- The underside of a drone's left outer wing panel, bonded to a foam core and ribs.
- Panel: 916 mm from root to tip joint. Chord tapers from 400 to 268, with straight edges.
- Section: flat underneath. Over the first quarter of the length ahead of the 80 mm tail wedge it rises to the nose, 15 mm up, where it meets the upper skin.
- Aileron: from 319 mm outboard of the root to the tip. Its hinge line lies 59.5 mm ahead of the trailing edge and needs free movement.
- Servo: goes in from below. Its cover, 74 x 65, is centred 592 mm from the root and 86 mm ahead of the hinge line, square to that line, with four 2.2 mm screws on 66 x 57. They hold in a plastic frame, 78 x 71, bonded behind the skin where the core is cut away for the servo.
- Air load: about 1 kPa; the core supports the skin at least every 40 mm.
- Spar: a tube in the core that ends 640 mm from the root. Beyond it the skins carry the wing's bending.
- Sun, rain; 30 a year. Every gram counts.

With support every 40 mm, the skin has to keep its shape, carry 1 kPa between webs and, beyond the spar, take the wing's bending together with the upper skin. At 0.5 mm thick it bends at about 3 MPa between webs. At the spar's end, 1 kPa on the 0.09 m² outboard of it makes 14 N m; with a mean depth of 36 mm between the skins and 123 mm² of section in this one, that adds a pull of about 3 MPa along the span. ASA yields at some 40 MPa. Doubling the thickness would add some 0.14 kg to this one skin, so 0.5 mm it is.

ASA stands sunlight and forms well. I vacuum-form the sheet over a routed tool, which is cheap enough for 30 a year, trim it on the router and paint it. The surface is ruled straight from root to tip, so it lies on a core cut the same way.

The aileron's cut-out reaches 62 mm ahead of the trailing edge, 2.5 mm past the hinge line, and starts 1.5 mm inboard of the aileron. Its inner corner has a 1.5 mm radius from the cutter.

The servo's window is 59 x 49 mm with rounded corners. The cover laps it by at least 7.5 mm on every side, and its screws pass through 2.6 mm holes.

The model, in build123d:

```python
"""Left lower skin. x points to the nose, y outboard and z up; the panel's root is at y = 560, and its flat underside at z = 0."""

import functools
import math
from collections import namedtuple
from build123d import *

SIDES = (1, -1)
GLUE = 0.1  # bond line
WING_Z = 440
ROOT_Y, ROOT_LE, ROOT_TE = 560, 72, -328
TIP_Y, TIP_LE, TIP_TE = 1476, 6, -262
PANEL_GAP = 0.2
SKIN = 0.5
THICKNESS, NOSE_Z = 0.146, 15  # of the chord; height of the leading edge
WEDGE, WEDGE_ANGLE, EDGE_T = 80, 8, 1.6  # the straight rear of every section: length, half angle, trailing edge
UPPER = [(0, 0), (0.016, 0.24), (0.06, 0.52), (0.125, 0.74), (0.25, 0.95), (0.38, 1), (0.56, 0.92), (0.78, 0.66)]  # along, up from the nose
LOWER = [(0, 1), (0.016, 0.55), (0.06, 0.28), (0.14, 0.08), (0.25, 0)]
FLAP_CHORD = 60
AILERON_FROM = 879.5
AILERON_TO = TIP_Y - 1.5
ELEVATOR_HORN_Y = 241
RUDDER_HORN = 95
HORN_EYE_T = 6
LEVER_T = 4
ROD_LONG, ROD_SHORT, ROD_THROTTLE = 76, 56, 96  # between the balls
SERVO_L = 40.4
SERVO_W = 20
SERVO_AXIS = 10.1
SERVO_MID = SERVO_L / 2 - SERVO_AXIS
COVER_Y = -19.5
WINDOW_L, WINDOW_W, WINDOW_R = 59, 49, 3.5
COVER_HOLES = [(SERVO_MID + dx, COVER_Y + dy) for dx in (-33, 33) for dy in (-28.5, 28.5)]
COVER_HOLE = 2.6
SERVO_FRAME_T = 2
BOOM_Y = 530
BOOM_Z = 400
STAB_HINGE = -1326
STAB_T = 26
FIN_CANT = 5
FIN_RAKE = 11
FIN_HINGE = -1273
FIN_PAD = 12
SEAM_Z = 345
ENGINE_SHELF_TOP = SEAM_Z + 2
ENGINE_Z = 350
THROTTLE_X, THROTTLE_Y, THROTTLE_TRAVEL = -395, 15, 75
LATCH_X = 20
LATCH_Z = 283
LATCH_TRAVEL = 60


def tan(angle):
    return math.tan(math.radians(angle))


def cos(angle):
    return math.cos(math.radians(angle))


def sin(angle):
    return math.sin(math.radians(angle))


def across(y):
    """The upright plane at y, on which a section is drawn as x and height. It extrudes toward -y."""
    return Plane.XZ.offset(-y)


def closed(first, second):
    """Two runs of edges, from the same end to the same end, joined into one outline."""
    ends = [(first[0] @ 0, second[0] @ 0), (first[-1] @ 1, second[-1] @ 1)]
    start, end = ([Edge.make_line(a, b)] if (a - b).length > 1e-6 else [] for a, b in ends)
    return Wire([*first, *end, *second[::-1], *start])


FLIP = Rot(180, 0, 0)
SWEEP = math.degrees(math.atan2(TIP_TE - ROOT_TE, TIP_Y - ROOT_Y))


def wing_edges(y):
    t = max(abs(y) - ROOT_Y, 0) / (TIP_Y - ROOT_Y)
    return ROOT_LE + t * (TIP_LE - ROOT_LE), ROOT_TE + t * (TIP_TE - ROOT_TE)


def curve(points, steps, first, last, inset):
    line = Edge.make_spline(points, [first, last], parameters=steps, scale=False)
    if inset:
        points = [p + Vector(-t.Y, t.X) * inset for p in points for t in [line.tangent_at(p)]]
        line = Edge.make_spline(points, [first * (1 - abs(inset) / 25), last], parameters=steps, scale=False)
    return line


def wing_lines(le, te, inset=0, cut=0, full=1):
    """Upper and lower side of a wing section from the nose back, inset from the outside, and ending cut short of the trailing edge."""
    run, nose, top, slope = le - te - WEDGE, NOSE_Z * full, THICKNESS * (le - te) * full, tan(2 * WEDGE_ANGLE) * full
    points = [*(Vector(le - u * run, nose + (top - nose) * up) for u, up in UPPER), Vector(te + WEDGE, EDGE_T + slope * WEDGE)]
    upper = curve(points, [*(math.sqrt(u) for u, _ in UPPER), 1], Vector(0, 1.8 * (top - nose)), Vector(-1, -slope) * 2 * run, inset)
    points = [Vector(le - u * run, nose * up) for u, up in LOWER]
    lower = curve(points, [math.sqrt(u) for u, _ in LOWER], Vector(0, -4 * nose), Vector(-run, 0), -inset)
    return ([upper, Edge.make_line(upper @ 1, (te + cut, EDGE_T + slope * cut - inset * math.hypot(1, slope)))], [lower, Edge.make_line(lower @ 1, (te + cut, inset))])


def skin_section(y, upper):
    outer, inner = (wing_lines(*wing_edges(y), inset, upper * inset * sin(2 * WEDGE_ANGLE))[not upper] for inset in (0, SKIN))
    return across(y) * Face(closed(outer, inner))


def flap_half(x):
    """Half the thickness of the wedge at x ahead of a hinge."""
    return EDGE_T / 2 + (FLAP_CHORD + x) * tan(WEDGE_ANGLE)


WING, STAB = Pos(0, 0, WING_Z), Pos(0, 0, BOOM_Z)
BOOMS = [Pos(0, side * BOOM_Y, BOOM_Z) for side in SIDES]
FINS = [boom * Rot(side * FIN_CANT, 0, 0) for boom, side in zip(BOOMS, SIDES)]
FIN_AXIS = Pos(FIN_HINGE, 0, 0) * Rot(0, -FIN_RAKE, 0)  # z runs up the rudder's hinge
AILERON_Y = (AILERON_FROM + AILERON_TO) / 2
AILERON_HINGE_Z = flap_half(0) * cos(WEDGE_ANGLE)
AILERON_HINGE_BACK = (FLAP_CHORD * cos(WEDGE_ANGLE) - EDGE_T / 2 * sin(WEDGE_ANGLE)) / cos(SWEEP)
Linkage = namedtuple("Linkage", "name seat hand axis rod lean thick")


def linkage(name, axis, depth, hand, rod, lean=0, thick=HORN_EYE_T):
    """axis lies depth inward of the face that carries the cover."""
    return Linkage(name, axis * Pos(math.sqrt(rod ** 2 - (depth - SERVO_W / 2) ** 2), hand * (thick - LEVER_T) / 2, -depth), hand, axis, rod, lean, thick)


def aileron_linkage(side, name=""):
    axis = WING * Pos(wing_edges(AILERON_Y)[1] + AILERON_HINGE_BACK, side * AILERON_Y, AILERON_HINGE_Z) * Rot(0, 0, -side * SWEEP)
    return linkage(name, axis, AILERON_HINGE_Z, side, ROD_LONG, -WEDGE_ANGLE)


def rudder_linkage(side, fin=Location(), name=""):
    return linkage(name, fin * FIN_AXIS * Pos(0, 0, RUDDER_HORN / cos(FIN_RAKE)) * Rot(-90 * side, 0, 0), FIN_PAD, -side, ROD_SHORT)


LINKAGES = [
    aileron_linkage(1, "left aileron"), aileron_linkage(-1, "right aileron"),
    *(linkage(f"{name} elevator", STAB * Pos(STAB_HINGE, side * ELEVATOR_HORN_Y, 0), STAB_T / 2, -side, ROD_LONG) for name, side in zip(("left", "right"), SIDES)),
    rudder_linkage(1, FINS[0], "left rudder"), rudder_linkage(-1, FINS[1], "right rudder"),
    linkage("throttle", Pos(THROTTLE_X, THROTTLE_Y, ENGINE_Z) * FLIP, ENGINE_SHELF_TOP + GLUE + SERVO_FRAME_T - ENGINE_Z, -1, ROD_THROTTLE, THROTTLE_TRAVEL / 2, LEVER_T),
    linkage("latch", Pos(LATCH_X, 0, LATCH_Z) * FLIP, SERVO_W / 2, 1, ROD_LONG, -LATCH_TRAVEL / 2, LEVER_T),
]
AILERON_LINKS, ELEVATOR_LINKS, RUDDER_LINKS, (THROTTLE_LINK, LATCH_LINK) = LINKAGES[0:2], LINKAGES[2:4], LINKAGES[4:6], LINKAGES[6:]


def servo_window(hand):
    with BuildSketch() as window:
        with Locations((SERVO_MID, hand * COVER_Y)):
            RectangleRounded(WINDOW_L, WINDOW_W, WINDOW_R)
    return window.sketch


def cover_holes(hand):
    return [(x, hand * y) for x, y in COVER_HOLES]


def servo_opening(seat, hand, hole, depth=5):
    """The window for a servo and the holes for its cover's screws."""
    with BuildPart() as opening:
        with BuildSketch(Plane(seat * Pos(0, 0, -1))):
            add(servo_window(hand))
            with Locations(*cover_holes(hand)):
                Circle(hole / 2)
        extrude(amount=depth + 1)
    return opening.part


def aileron_notch():
    """The aileron's cut-out in a left skin, from the trailing edge round to the tip."""
    y0, y1, back = AILERON_FROM - 1.5, TIP_Y + 10, AILERON_HINGE_BACK + 2.5
    return [(wing_edges(y0)[1] - 10, y0), (wing_edges(y0)[1] + back, y0), (wing_edges(y1)[1] + back, y1)]


NOTCH_R = 1.5  # the cutter's corner
WEDGE_PLANE = Plane((ROOT_TE, ROOT_Y, EDGE_T), x_dir=(1, 0, tan(2 * WEDGE_ANGLE)), z_dir=(-1, tan(SWEEP), 1 / tan(2 * WEDGE_ANGLE)))  # the flat rear of the left upper skin


def on_wedge(x, y):
    spot = WEDGE_PLANE.to_local_coords(Vector(x, y, EDGE_T + (x - wing_edges(y)[1]) * tan(2 * WEDGE_ANGLE)))
    return spot.X, spot.Y


@functools.cache
def panel_skin(upper):
    notch = aileron_notch()
    with BuildPart() as skin:
        loft([skin_section(y, upper) for y in (ROOT_Y + PANEL_GAP, TIP_Y)], ruled=True)
        with BuildSketch(WEDGE_PLANE if upper else Plane.XY) as cut:
            corners = [on_wedge(*corner) if upper else corner for corner in (*notch, (notch[0][0], notch[2][1]))]
            Polygon(*corners, align=None)
            fillet(cut.vertices().sort_by_distance(corners[1])[0], NOTCH_R)
        extrude(amount=5, both=True, mode=Mode.SUBTRACT)
        if not upper:
            add(servo_opening(WING.inverse() * AILERON_LINKS[0].seat, 1, COVER_HOLE), mode=Mode.SUBTRACT)
        split(bisect_by=Plane.XZ.offset(GLUE - TIP_Y))
    return skin.part


result = panel_skin(False)
```
